This body joins a robot tool changer's lock cylinder to its air lines. Depths (mm) run back from the steel mating face; angles are seen on it.

- Collar: Ø95.96 × 11, flush; four M4 screws at R40, 78/162/258/342°; Ø6 dowel at R40, 30°.
- Piston: Ø60 seal, running at depths 15.3–29.7.
- Cover: Ø99.95, front at 33; three M5 screws at R42, 90/210/330°; Ø6 dowel at R40, 150°.
- 66 × 1.5 O-rings seal collar and cover.
- Six M8 screws pass through at R40, from 0°; robot's Ø8 pin at R40, 30°, reaches depth 29.
- Eight M6 nozzles with Ø16.6 seals, seated 2.6 deep at R57.5: 0/18/42/60/78/104/316/342°.
- Ten G1/8 hoses, two for the cylinder.
- Modules: flats at R60, 150° and 270°; four M3 on 19 × 60, two Ø4 dowels 60 apart.
- 4 mm switches face a Ø57 magnet at depths 25 and 15.5.
- 6 bar; light; 1,500 a year.

Weight and the many drilled passages point to 6061-T6, turned from bar, drilled from both faces, indexed for flats and ports, then anodised, with the bore polished.

The outside follows from the seals. Their Ø17.2 pockets reach a radius of 66.1, so Ø138 leaves 2.9 mm of rim. The aluminium face stands 0.15 behind the datum, so the steel collar takes the clamping.

The O-rings lie in Ø69 steps, 1.1 deep, which squeeze the 1.5 cord by 27%. These steps leave 1.3 mm to the M8 holes, so the bore has no room to grow.

Cylinder air enters through Ø2.5 holes drilled at 45° from the chamfers at the bore's ends. The straight bore runs from depth 15.1 to 29.9, so the piston seal never crosses a hole. Each Ø6 dowel seat has a Ø3.3 vent through its floor, so a dowel can be pressed home without trapping air; the modules' Ø4 holes are blind.

CAD program (build123d, mm):

```python
"""Master body."""

from math import copysign, cos, hypot, radians, sin, tan
from build123d import *

M3, M4, M5, M6, M8, G18 = 3, 4, 5, 6, 8, 9.73
CORE = {M3: 2.5, M4: 3.3, M5: 4.2, M6: 5, M8: 6.8, G18: 8.8}
POINT = 118
BODY_D, BODY_T, EDGE, BREAK = 138, 31, 0.5, 0.3
FACE_Z = -0.15  # the aluminium stands back, so that the halves seat on their ground steel faces
FLAT_R, FLAT_ANGLES = 60, (150, 270)
MODULE_SPAN, MODULE_PITCH, MODULE_DOWEL_D, MODULE_SINK_D = 60, 9.5, 4, 4.6
MODULE_THREAD, MODULE_DRILL, MODULE_DOWEL_L = 7.5, 9, 5
FLANGE_D = 96
FLANGE_T = 11
PORT_R = 57.5
PORT_ANGLES = [30 + side * step for step in (12, 30, 48, 74) for side in (1, -1)]
PORT_SEAT_D, PORT_SEAT_R = 18, 68
PORT_THREAD, PORT_DRILL = 8.5, 12  # G1/8 port
DUCT_L = 17
BOLT_R, BOLT_ANGLES = 40, range(0, 360, 60)
BOLT_D = 8.4
ISO_PIN_L = 10
DOWEL_ANGLE = 30
DOWEL_L = 20
DOWEL_Z = -1
DOWEL_SEAT_D = 5.98
DOWEL_VENT_D = CORE[M4]
BORE_D = 60
STROKE = 12.5
PISTON_T = 6.5
HUB_T = 2.5
STOP_T = 0.5
FACE_CORD, FACE_SEAL_D, RELIEF_L = 1.5, 66, 1.1  # face O-rings
LEAD_L, LEAD_W = 1, 0.4  # lead-in for a seal
UNLOCK_ANGLE, LOCK_ANGLE = 194, 226
FEED_D, RISER_D, RISER_SLOPE, BORE_CHAMFER = 4, 2.5, 45, 2
COVER_D = 100
COVER_T = 6
COVER_RING_D = 106
COVER_RING_L = 2.5
COVER_DOWEL_ANGLE, COVER_DOWEL_H = 150, 5.5
COVER_SCREW_R = 42
COVER_SCREW_ANGLES = (90, 210, 330)
COVER_THREAD = 10
COVER_DRILL = 12
PISTON_FRONT = -FLANGE_T - STROKE
RIM_FRONT = PISTON_FRONT - HUB_T
RIM_BACK = RIM_FRONT - PISTON_T
COVER_Z = RIM_BACK - STOP_T
ROBOT_Z = COVER_Z - COVER_T
MAGNET_T = 2
SENSOR_ANGLE, SENSOR_D, SENSOR_END_R, SENSOR_CLAMP_R = 329, 4.1, 35.5, 60
SENSORS = [(0, 9.5), (7, 0)]  # each seat's offset from that angle, and the stroke at which the magnet faces it
SCREW_ANGLES = (78, 162, 258, 342)
SCREW_THREAD = 11
SCREW_DRILL = 13
POCKET_D = 17.2
POCKET_L = 2.6
NOZZLE_THREAD = 12.1


def polar(radius, angles, z=0):
    return [(radius * cos(radians(a)), radius * sin(radians(a)), z) for a in angles]


def radial(radius, angle, z=-BODY_T / 2):
    """The plane that looks outward at this angle."""
    return Location(Plane(polar(radius, [angle], z)[0], x_dir=(0, 0, 1), z_dir=polar(1, [angle])[0]))


def behind(radius, angles, z):
    """Places on a face that looks to the rear."""
    return [Location(p, (180, 0, 0)) for p in polar(radius, angles, z)]


def turned(profile, blends=()):
    """A solid of revolution from (diameter, z) corners; blends lists corners with their radii."""
    with BuildPart() as part:
        with BuildSketch(Plane.XZ) as section:
            Polygon(*[(d / 2, z) for d, z in profile], align=None)
            for (d, z), radius in blends:
                fillet(section.vertices().sort_by_distance((d / 2, z, 0))[0], radius)
        revolve(axis=Axis.Z)
    return part.part


def drilled(d, depth):
    """A blind hole with the drill's point."""
    return turned([(0, 0), (d, 0), (d, -depth), (0, -depth - d / 2 / tan(radians(POINT / 2)))])


def tapped(d, thread, depth):
    return drilled(CORE[d], depth) + turned([(0, 0), (d, 0), (d, -thread), (0, -thread)])


RECESS = [(FLANGE_D + 2 * BREAK, FACE_Z), (FLANGE_D, FACE_Z - BREAK), (FLANGE_D, -FLANGE_T)]


def body_blank(flat_angles, port_angles):
    """The disc, its module flats, the collar's recess and the G1/8 ports."""
    with BuildPart() as body:
        with BuildSketch(Plane.XY.offset(-BODY_T)):
            Circle(BODY_D / 2)
            for angle in flat_angles:
                with PolarLocations(FLAT_R, 1, angle):
                    Rectangle(BODY_D, BODY_D, align=(Align.MIN, Align.CENTER), mode=Mode.SUBTRACT)
        extrude(amount=BODY_T + FACE_Z)
        chamfer(body.faces().filter_by(Plane.XY).edges(), EDGE)
        add(turned([(0, FACE_Z), *RECESS, (0, -FLANGE_T)]), mode=Mode.SUBTRACT)
        with Locations(*[radial(FLAT_R, a) for a in flat_angles]):
            with GridLocations(2 * MODULE_PITCH, MODULE_SPAN, 2, 2):
                add(tapped(M3, MODULE_THREAD, MODULE_DRILL), mode=Mode.SUBTRACT)
            with GridLocations(0, MODULE_SPAN, 1, 2):
                add(drilled(MODULE_DOWEL_D, MODULE_DOWEL_L), mode=Mode.SUBTRACT)
            with GridLocations(MODULE_PITCH, MODULE_SPAN, 3, 2):
                add(turned([(0, 0), (MODULE_SINK_D, 0), (0, -MODULE_SINK_D / 2)]), mode=Mode.SUBTRACT)
        with Locations(*[radial(PORT_SEAT_R, a) for a in port_angles]):
            Cylinder(PORT_SEAT_D / 2, BODY_T, align=(Align.CENTER, Align.CENTER, Align.MIN), mode=Mode.SUBTRACT)
            add(tapped(G18, PORT_THREAD, PORT_DRILL), mode=Mode.SUBTRACT)
    return body.part


RELIEF_D, RING_Z = FACE_SEAL_D + 2 * FACE_CORD, COVER_Z - COVER_RING_L
FRONT_STEP, REAR_STEP, LEAD_D = -FLANGE_T - RELIEF_L, COVER_Z + RELIEF_L, BORE_D + 2 * LEAD_W
BORE_FRONT, BORE_BACK = FRONT_STEP - BORE_CHAMFER - LEAD_L, REAR_STEP + BORE_CHAMFER
CYLINDER_FRONT = [(RELIEF_D, -FLANGE_T), (RELIEF_D, FRONT_STEP), (LEAD_D + 2 * BORE_CHAMFER, FRONT_STEP), (LEAD_D, BORE_FRONT + LEAD_L), (BORE_D, BORE_FRONT)]
CYLINDER_REAR = [(COVER_D, RING_Z), (COVER_D, COVER_Z), (RELIEF_D, COVER_Z), (RELIEF_D, REAR_STEP), (BORE_D + 2 * BORE_CHAMFER, REAR_STEP), (BORE_D, BORE_BACK)]
COVER_RING = [(COVER_RING_D - 2 * EDGE, RING_Z), (COVER_RING_D, RING_Z + EDGE), (COVER_RING_D, -BODY_T)]
RISERS = [(UNLOCK_ANGLE, (LEAD_D + BORE_CHAMFER) / 2, FRONT_STEP - BORE_CHAMFER / 2), (LOCK_ANGLE, (BORE_D + BORE_CHAMFER) / 2, REAR_STEP + BORE_CHAMFER / 2)]


def riser(angle, radius, z):
    """The mouth and length of a riser that starts there, and the depth of the feed that meets it."""
    rise = z + BODY_T / 2
    run = abs(rise) / tan(radians(RISER_SLOPE))
    mouth = Rot(0, 0, angle) * Pos(radius, 0, z) * Rot(0, copysign(RISER_SLOPE, rise) - 90, 0)
    return mouth, hypot(rise, run) + RISER_D / 4, PORT_SEAT_R - radius - run - RISER_D / 4


def sensor_seat(offset, stroke):
    """The mouth of a switch's seat in the rim, and the mouth and depth of its grub screw's hole in the rear face."""
    z = RIM_FRONT + MAGNET_T / 2 + stroke
    clamp = radial(SENSOR_CLAMP_R, SENSOR_ANGLE, -BODY_T) * Pos(0, offset) * Rot(0, -90, 0)
    return radial(BODY_D / 2, SENSOR_ANGLE, z) * Pos(0, offset), clamp, BODY_T + z


with BuildPart() as body:
    add(body_blank(FLAT_ANGLES, [*PORT_ANGLES, UNLOCK_ANGLE, LOCK_ANGLE]))
    add(turned([(0, RING_Z), *COVER_RING, (0, -BODY_T)]))
    add(turned([(0, -FLANGE_T), *CYLINDER_FRONT, *reversed(CYLINDER_REAR), (0, RING_Z)]), mode=Mode.SUBTRACT)
    with Locations(*polar(PORT_R, PORT_ANGLES)):
        Hole(POCKET_D / 2, POCKET_L)
        add(tapped(M6, NOZZLE_THREAD, DUCT_L), mode=Mode.SUBTRACT)
    with Locations(*polar(BOLT_R, BOLT_ANGLES)):
        Hole(BOLT_D / 2)
    with Locations(*polar(BOLT_R, [DOWEL_ANGLE], DOWEL_Z), *behind(BOLT_R, [COVER_DOWEL_ANGLE], COVER_Z - COVER_DOWEL_H)):
        CounterBoreHole(DOWEL_VENT_D / 2, DOWEL_SEAT_D / 2, DOWEL_L)
    with Locations(*behind(BOLT_R, [DOWEL_ANGLE], ROBOT_Z)):
        add(drilled(BOLT_D, ISO_PIN_L), mode=Mode.SUBTRACT)
    with Locations(*polar(BOLT_R, SCREW_ANGLES, -FLANGE_T)):
        add(tapped(M4, SCREW_THREAD, SCREW_DRILL), mode=Mode.SUBTRACT)
    with Locations(*behind(COVER_SCREW_R, COVER_SCREW_ANGLES, COVER_Z)):
        add(tapped(M5, COVER_THREAD, COVER_DRILL), mode=Mode.SUBTRACT)
    for angle, radius, z in RISERS:
        mouth, length, feed_l = riser(angle, radius, z)
        with Locations(radial(PORT_SEAT_R, angle)):
            add(drilled(FEED_D, feed_l), mode=Mode.SUBTRACT)
        with Locations(mouth * Pos(0, 0, EDGE)):
            add(drilled(RISER_D, length + EDGE), mode=Mode.SUBTRACT)
    for mouth, clamp, depth in [sensor_seat(*sensor) for sensor in SENSORS]:
        with Locations(mouth):
            add(drilled(SENSOR_D, BODY_D / 2 - SENSOR_END_R), mode=Mode.SUBTRACT)
        with Locations(clamp):
            add(tapped(M3, depth - 1, depth), mode=Mode.SUBTRACT)

result = body.part
```
